Three antennas sit at the tail of a small indoor drone, and one light bracket has to hold them all, 5,000 times a year. Datum: the rear pillar's screw axis at the deck's underside; mm.
- The pillar's top is 2 below the datum, 4.4 across there and 4.6 across at 5.6 below. An M2 screw comes down through the deck into it and must clamp the bracket too.
- The deck is 2 thick. Its tail ends in a 3 mm radius round the screw, with an edge running out to either side, 30 degrees forward of crosswise; the two edges' lines meet 0.4 behind the datum. The bracket mustn't turn on the screw.
- Two video antennas with soft sleeves, 3 across: feet at ±8.4 sideways, 1.2 behind and 4 below, splayed 26 degrees out and raked 21 back. Their leads leave downward and end in hard plugs 2.6 across.
- One receiver antenna, a soft-jacketed rod 2.3 across and 51 long, lies crosswise 11.1 behind and 3 above. Its middle 14 mm is thicker.
- It must not screen radio.

Two sockets splayed in two directions would each need an angled core in a mould, so I print the bracket in PA12, which is light and lets radio through.

A 2 mm tab lies between pillar and deck, and the one screw clamps it. The block's top is cut to the shape of the deck's tail, 0.35 clear of its edges, so the bracket can turn only about 4 degrees should the clamp slip. A 5.2 mm slot below receives the pillar.

The sockets are 5.2 across with a 3.1 mm bore, open at both ends. The antenna goes in from below, and its plug never has to pass. PA12 hardly gives, so a ramped ring narrows each bore to 2.4 and bites into the soft sleeve.

Two arms reach back to clips for the receiver antenna. They start 7.4 from the centre, outside its thick middle. Each clip has a 2.3 mm bore and a 1.7 mm mouth, so the soft jacket squeezes through and snaps in.

The model, in build123d:

```python
"""Antenna holder. The brief's datum lies at (0, TAIL_Y, PLATE_Z), which is (0, 27.2, 29); +y points to the rear and +z up."""

from build123d import *

LOW = (Align.CENTER, Align.CENTER, Align.MIN)
SIDES = (1, -1)
PLATE_TOP, PLATE_T = 31, 2
PLATE_Z = PLATE_TOP - PLATE_T
TAIL_Y = 27.2
M2_CLEAR = 2.4
PILLAR_PAD_R = 3
PLATE_EDGE = [(4.5, -18.6, 0), (11, -23.4, 4), (15, -23.6, 0), (17.3, -45, 0), (19.6, -47, 0), (32.5, -29.6, 0),
              (33.5, -22, 0), (30.4, 0, 0), (33.5, 22, 0), (29.5, 28, 0), (16.3, 18, 0), (0, 27.6, 0)]
PILLAR_D = 5.4
TAB_T = 2
TAIL_PILLAR_TOP = PLATE_Z - TAB_T
WHIP_FOOT, WHIP_SPLAY, WHIP_RAKE = (8.4, 28.4, 25), 26, 21
SOCKET_D = 5.2
SOCKET_L = 8.5
SOCKET_BORE, WAIST_D, WAIST = 3.1, 2.4, (1.5, 2.7, 4.3, 5.5)  # a ramped ring bites the antenna's soft sleeve
DIPOLE_Y = 38.3
DIPOLE_Z = 32
DIPOLE_D = 2.3
CLIP_FROM, CLIP_TO, CLIP_D, CLIP_MOUTH, CLIP_WAY = 7.4, 16.5, 5.6, 1.7, 135
HOLDER_Z, HOLDER_TOP, HOLDER_W, HOLDER_Y = 23.4, 30.6, 10, (24.4, 33)
HOLDER_ARM = [(25.6, HOLDER_Z, 0), (35, HOLDER_Z, 5), (40.4, 28.4, 3), (40, DIPOLE_Z - 1.4, 0), (35.6, DIPOLE_Z - 1.4, 0), (32.5, 27.6, 2), (25.6, 26.4, 0)]
ARM_TO = 12


def outline(corners):
    """A face from corners (x, y, radius)."""
    face = Face(Wire.make_polygon([c[:2] for c in corners]))
    for x, y, radius in corners:
        if radius:
            face = face.fillet_2d(radius, [face.vertices().sort_by_distance((x, y, 0))[0]])
    return face if face.normal_at().Z > 0 else -face


def both_halves(points):
    return [*points, *((-x, *rest) for x, *rest in reversed(points) if x)]


def whip_place(side):
    x, y, z = WHIP_FOOT
    return Pos(side * x, y, z) * Rot(X=-WHIP_RAKE) * Rot(Y=side * WHIP_SPLAY)


def socket_bore():
    """Open at both ends: the antenna goes in from below, so its plug needn't pass."""
    with BuildPart() as bore:
        with BuildSketch(Plane.XZ):
            wall = zip((SOCKET_BORE / 2, WAIST_D / 2, WAIST_D / 2, SOCKET_BORE / 2), WAIST)
            Polygon((0, -SOCKET_L), (SOCKET_BORE / 2, -SOCKET_L), *wall, (SOCKET_BORE / 2, SOCKET_L + 1), (0, SOCKET_L + 1), align=None)
        revolve(axis=Axis.Z)
    return bore.part


with BuildPart() as holder:
    with BuildSketch(Plane.YZ):
        add(outline([(HOLDER_Y[0], HOLDER_Z, 0), (HOLDER_Y[1], HOLDER_Z, 0), (HOLDER_Y[1], HOLDER_TOP, 1.5), (HOLDER_Y[0], HOLDER_TOP, 0)]))
    extrude(amount=HOLDER_W / 2, both=True)
    for side in SIDES:
        with BuildSketch(Plane.YZ.offset(side * (HOLDER_W / 2 - 1))):
            add(outline([(HOLDER_ARM[0][0], HOLDER_Z, 0), (HOLDER_Y[1] - 0.5, HOLDER_Z, 0), (HOLDER_Y[1] - 0.5, TAIL_PILLAR_TOP + 0.4, 1), (HOLDER_ARM[0][0], TAIL_PILLAR_TOP + 0.4, 1)]))
        extrude(amount=side * (CLIP_FROM - HOLDER_W / 2 + 2))
        with BuildPart() as arm:
            with BuildSketch(Plane.YZ.offset(side * CLIP_FROM)):
                add(outline(HOLDER_ARM))
            extrude(amount=side * (ARM_TO - CLIP_FROM))
        with BuildSketch(Plane.YZ.offset(side * CLIP_FROM)):
            with Locations((DIPOLE_Y, DIPOLE_Z)):
                Circle(CLIP_D / 2)
        extrude(amount=side * (CLIP_TO - CLIP_FROM))
        with Locations(whip_place(side)):
            Cylinder(SOCKET_D / 2, SOCKET_L - 2, align=LOW)
            with Locations((0, 0, SOCKET_L - 2)):
                Cone(SOCKET_D / 2, SOCKET_BORE / 2 + 0.75, 2, align=LOW)
    with Locations(*(whip_place(side) for side in SIDES)):
        add(socket_bore(), mode=Mode.SUBTRACT)
    with BuildSketch(Plane.YZ):
        with Locations(Location((DIPOLE_Y, DIPOLE_Z), CLIP_WAY)):
            Circle(DIPOLE_D / 2)
            Polygon((0, -CLIP_MOUTH / 2), (1.6, -CLIP_MOUTH / 2), (3.2, -1.4), (3.2, 1.4), (1.6, CLIP_MOUTH / 2), (0, CLIP_MOUTH / 2), align=None)
    extrude(amount=CLIP_TO, both=True, mode=Mode.SUBTRACT)
    with BuildSketch(Plane.XY.offset(PLATE_Z)):  # the deck's tail keys it
        with Locations((0, 0.4)):
            Polygon(*both_halves([corner[:2] for corner in PLATE_EDGE[-2:]]), align=None)
        with Locations((0, TAIL_Y)):
            Circle(PILLAR_PAD_R + 0.5)
    extrude(amount=PLATE_T, mode=Mode.SUBTRACT)
    with BuildSketch(Plane.XY.offset(TAIL_PILLAR_TOP)):  # the rear pillar enters
        with Locations((0, TAIL_Y - 2)):
            SlotCenterToCenter(4, PILLAR_D - 0.2, rotation=90)
    extrude(amount=HOLDER_Z - TAIL_PILLAR_TOP, mode=Mode.SUBTRACT)
    with Locations((0, TAIL_Y)):
        Hole(M2_CLEAR / 2)
    split(bisect_by=Plane.XY.offset(HOLDER_Z))

result = holder.part
```
